- Spindle of a drone's direct-drive rotor. Magnet ring, rotor cap and propeller are joined to each other, so no drive torque passes through it.
- Datum: arm axis z = 0, up positive.
- Two 12 mm bore bearings at z 2 to 8 and 26 to 32. It must slide through their inner rings, which a spring preloads with 30 N.
- A DIN 471 ring, 12 × 1, holds it under the lower bearing.
- The rotor cap has an 11.97 mm bore from z 33 to 43. The propeller hub stands on the cap, with a 16.1 mm hole round the axis.
- A speed controller lies below z −3.
- Load: 125 N upward from the cap, at up to 4,000 rpm.
- Humid air with spray mist. 8,000 a year.

Run-out decides here, not strength, so the shaft is turned from 303 stainless bar and ground on its fits. 303 cuts freely and resists rust.

The journal is 11.99 mm, which slides through the bearings and lets the preload reach both. Above z 33 the shaft grows to 12.00 mm, for a 0.03 mm press fit in the cap. The shaft goes in from above, and its journal too is 0.02 mm larger than the cap's bore: pressed in cold, 34 mm of ground journal would be dragged through and could be scored. So the fit is shrunk: the cap is heated by 150 K while it is still bare, before the magnet ring is glued on. Its bore opens by 0.04 mm to 12.01 mm, which clears the journal by 0.02 mm and the 12.00 mm seat by 0.01 mm. The shaft drops in, and its head is held down until the cap has cooled.

A head 2.5 mm high lies on top of the cap. The thrust pulls the cap up against it, so the press fit need not carry the load. At 15.94 mm across, the head also centres the propeller hub.

With no torque to carry, the middle can go: a 7 mm hole, 38 mm deep, saves about 12 g a shaft. The ring holds both thrust and preload: at its groove, the weakest section, 155 N over 65 mm² is 2.4 MPa. The lower end stops at z −1, 2 mm above the controller.

CAD program (build123d, mm):

```python
"""Rotor shaft."""

import math
from build123d import *

MOTOR_TOP = 43
BEARING_BORE = 12
BEARING_W = 6
BEARING_Z = (2, 26)
JOURNAL_D, PRELOAD_GAP = 11.99, 1  # the g6 shaft slides through the inner rings, and a wave washer under the cap preloads them
SHAFT_CLIP_D = 11.5
SHAFT_CLIP_T = 1
CAP_NOSE_Z = BEARING_Z[1] + BEARING_W + PRELOAD_GAP  # from here up the cap is shrunk on: heated by 150 K, it lets the ground journal through untouched
SHAFT_HEAD_D, SHAFT_HEAD_H, SHAFT_END, SHAFT_BORE, SHAFT_BORE_L = 16, 2.5, -1, 7, 38


def tan(degrees):
    return math.tan(math.radians(degrees))


def outline(points, plane=Plane.XY):
    """A face bounded by straight lines."""
    face = Face(Wire.make_polygon([plane.from_local_coords(p) for p in points]))
    return face if face.normal_at().dot(plane.z_dir) > 0 else -face


def turned(points):
    """A solid of revolution about z, from (radius, z) points."""
    return Solid.revolve(outline(points, Plane.XZ), 360, Axis.Z)


r, groove, head, drilled = JOURNAL_D / 2, BEARING_Z[0] - SHAFT_CLIP_T - 0.1, MOTOR_TOP + SHAFT_HEAD_H, SHAFT_END + SHAFT_BORE_L
with BuildPart() as shaft:
    add(turned([(0, drilled + SHAFT_BORE / 2 / tan(59)), (SHAFT_BORE / 2, drilled), (SHAFT_BORE / 2, SHAFT_END),
                (r - 0.5, SHAFT_END), (r, SHAFT_END + 0.5), (r, groove), (SHAFT_CLIP_D / 2, groove), (SHAFT_CLIP_D / 2, BEARING_Z[0]), (r, BEARING_Z[0]),
                (r, CAP_NOSE_Z), (BEARING_BORE / 2, CAP_NOSE_Z), (BEARING_BORE / 2, MOTOR_TOP), (SHAFT_HEAD_D / 2 - 0.03, MOTOR_TOP), (SHAFT_HEAD_D / 2 - 0.03, head), (0, head)]))

result = shaft.part
```
